This part is the work table of a benchtop robot and the housing for its electronics. Datum: centre of the table top, y to the front, z up, in mm.

- Column foot 120.7 × 34.9, rear face at y −250. Four M8 screws from below at x ±33.5 and ±49, y −232.5. Two 4 mm dowels at x ±41.3, y −223.5 locate the column on the pad below and pass through the table with play, in 5 mm holes. Cables need 50 × 20 at y −232.
- Two stiffening tubes, 25.4 wide and 490 long, lie under the table at x ±75. A steel pad 124.6 × 62 × 9.5, welded between them, lies under the column and takes the heads of its screws.
- M12 feet at (±229, ±229), each in a block 31.8 × 38.1.
- A drawer, 414 wide and 40 high, slides out forward with its underside at z −93.1. Its M4 screws are at x ±222, z −57 and −73, in press nuts that need 5.4 holes.
- Front: 22.3 buttons at x 38, −5 and −42, z −27.
- Side x −250: inlet 48 × 28 at y 150, z −43, with M3 press nuts (4.2 holes) 20 above and below its centre; 60 mm fan at y −150, z −47.5.
- Earth: M4 press studs in the bottom at (−222, 95) for the mains and (222, 30) for the drawer's strap.
- Carries a 36 kg robot and 28 N·m tipping forward.
- Dry room; 30 a year.

One sheet can be table, walls and drawer runners at once, so I cut it by laser from 1.9 mm steel and fold it into a tray 500 mm square and 95 mm deep. That size puts the rear wall flush with the column and the side walls just outside the foot blocks.

The two side walls turn in by 55 mm at the bottom. These lips hold the feet, and their upper faces lie at z −93.1, where the drawer slides. They reach in to x ±195, so each supports 12 mm of the drawer.

The front opening is 416 × 44 mm and open below, which leaves 1 mm on each side of the drawer. The corners are relieved for bending and welded afterwards. Thin sheet alone wouldn't take the column's 28 N·m; the pad under the column passes it to the tubes, which do that. Powder coating follows welding, with the lips masked on both faces round the two earth studs' holes, since paint there would insulate the earth. Thirty a year need no press tool.

CAD program (build123d, mm):

```python
"""Base shell."""

from build123d import *

BASE = 500
BASE_HEIGHT = 95
TABLE_Z = 135
SHEET = 1.9
BEND_R = 2
CORNER_GAP = 0.2
RETURN = 55  # the drawer slides on these lips
FOOT_AT = 229
TUBE_WALL = 3.175
CABLE_WAY = (50, 20)
PANEL_OPENING = (416, 44)
PANEL_SCREWS = [(x, z) for x in (-222, 222) for z in (62, 78)]
VENT = (50, 5)
INLET_Z = 92
INLET_Y, INLET_CUTOUT, INLET_PITCH = 150, (48, 28), 40  # IEC 60320 C14 module
FAN_Y = -150
FAN_PITCH = 50
FAN_Z = TABLE_Z - BASE_HEIGHT / 2
FAN_SLOTS = [-18, -9, 0, 9, 18]
BUTTONS_X, BUTTON_Z, BUTTON_HOLE = (38, -5, -42), 108, 22.3  # stop, reset and brake release, IEC 60947-5-1
EARTH_AT = (-222, 95)
STRAP_AT = (222, 30)
POST = (120.65, 34.925)
COLUMN_Y = (POST[1] - BASE) / 2
COLUMN_FOOT = (31.75, 28.2, 19.05)
COLUMN_FOOT_X = (POST[0] - COLUMN_FOOT[0]) / 2 - TUBE_WALL
COLUMN_BOLT_PITCH, COLUMN_DOWEL_Y = 15.5, 9
COLUMN_BOLTS = [(s * COLUMN_FOOT_X + u * COLUMN_BOLT_PITCH / 2, COLUMN_Y) for s in (-1, 1) for u in (-1, 1)]
COLUMN_DOWELS = [(s * COLUMN_FOOT_X, COLUMN_Y + COLUMN_DOWEL_Y) for s in (-1, 1)]
CLEAR = {3: 3.4, 4: 4.5, 5: 5.5, 8: 9, 12: 13}
DOWN = (Align.CENTER, Align.CENTER, Align.MAX)
CUT = Mode.SUBTRACT
PZ = (0, 0, 1)


def bent_strip(plane, points, thickness, radius):
    """The section of a bent sheet, from the corners of its middle line."""
    middle = [Vector(p) for p in points]
    normals = [Vector(PZ).cross(b - a).normalized() for a, b in zip(middle, middle[1:])]
    mitres = [(m + n) * thickness / 2 / (1 + m.dot(n)) for m, n in zip(normals[:1] + normals, normals + normals[-1:])]
    with BuildSketch(plane) as sketch:
        Polygon(*[p - m for p, m in zip(middle, mitres)], *[p + m for p, m in zip(middle, mitres)][::-1], align=None)
        for corner, mitre, before, after in zip(middle[1:], mitres[1:], normals, normals[1:]):
            inward = mitre if before.cross(after).Z > 0 else -mitre
            fillet(sketch.vertices().sort_by_distance(corner + inward)[0], radius)
            fillet(sketch.vertices().sort_by_distance(corner - inward)[0], radius + thickness)
    return sketch.sketch


def tray(length, width, depth, lip, thickness):
    """A four-sided tray that hangs from z = 0, with relieved corners; the two sides across x turn in by lip."""
    a, b, t, corner = (length - thickness) / 2, (width - thickness) / 2, thickness, BEND_R + thickness
    low = t / 2 - depth
    extrude(bent_strip(Plane.XZ, [(lip - a - t / 2, low), (-a, low), (-a, -t / 2), (a, -t / 2), (a, low), (a + t / 2 - lip, low)], t, BEND_R), width / 2 - corner, both=True)
    extrude(bent_strip(Plane.YZ, [(-b, -depth), (-b, -t / 2), (b, -t / 2), (b, -depth)], t, BEND_R), length / 2 - corner, both=True)
    with Locations((-a, 0, -corner), (a, 0, -corner)):
        Box(t, width, depth - 2 * corner, align=DOWN)
    with Locations((0, -b, -corner), (0, b, -corner)):
        Box(length - 2 * (t + CORNER_GAP), t, depth - corner, align=DOWN)


with BuildPart() as shell:
    tray(BASE, BASE, BASE_HEIGHT, RETURN, SHEET)
    with BuildSketch():
        with Locations((0, COLUMN_Y + 0.5)):
            RectangleRounded(*CABLE_WAY, 4)
        with Locations(*COLUMN_BOLTS):
            Circle(CLEAR[8] / 2)
        with Locations(*COLUMN_DOWELS):
            Circle(2.5)
    extrude(amount=-SHEET, mode=CUT)
    with BuildSketch(Plane.XY.offset(-BASE_HEIGHT)):
        with GridLocations(2 * FOOT_AT, 2 * FOOT_AT, 2, 2):
            Circle(CLEAR[12] / 2)
        with Locations(EARTH_AT, STRAP_AT):
            Circle(2)
    extrude(amount=SHEET, mode=CUT)
    with BuildSketch(Plane.YZ.offset(-BASE / 2)):
        with Locations((INLET_Y, INLET_Z - TABLE_Z)):
            Rectangle(*INLET_CUTOUT)
            with GridLocations(1, INLET_PITCH, 1, 2):
                Circle(2.1)
        with Locations((FAN_Y, FAN_Z - TABLE_Z)):
            with Locations(*[(0, z) for z in FAN_SLOTS]):
                SlotOverall(40, VENT[1])
            with GridLocations(FAN_PITCH, FAN_PITCH, 2, 2):
                Circle(CLEAR[4] / 2)
    extrude(amount=SHEET, mode=CUT)
    with BuildSketch(Plane.XZ.offset(-BASE / 2)):
        with Locations((0, -BASE_HEIGHT)):
            RectangleRounded(PANEL_OPENING[0], 2 * PANEL_OPENING[1], 3)
        with Locations(*[(x, z - TABLE_Z) for x, z in PANEL_SCREWS]):
            Circle(2.7)
        with Locations(*[(x, BUTTON_Z - TABLE_Z) for x in BUTTONS_X]):
            Circle(BUTTON_HOLE / 2)
    extrude(amount=SHEET, mode=CUT)

result = shell.part
```
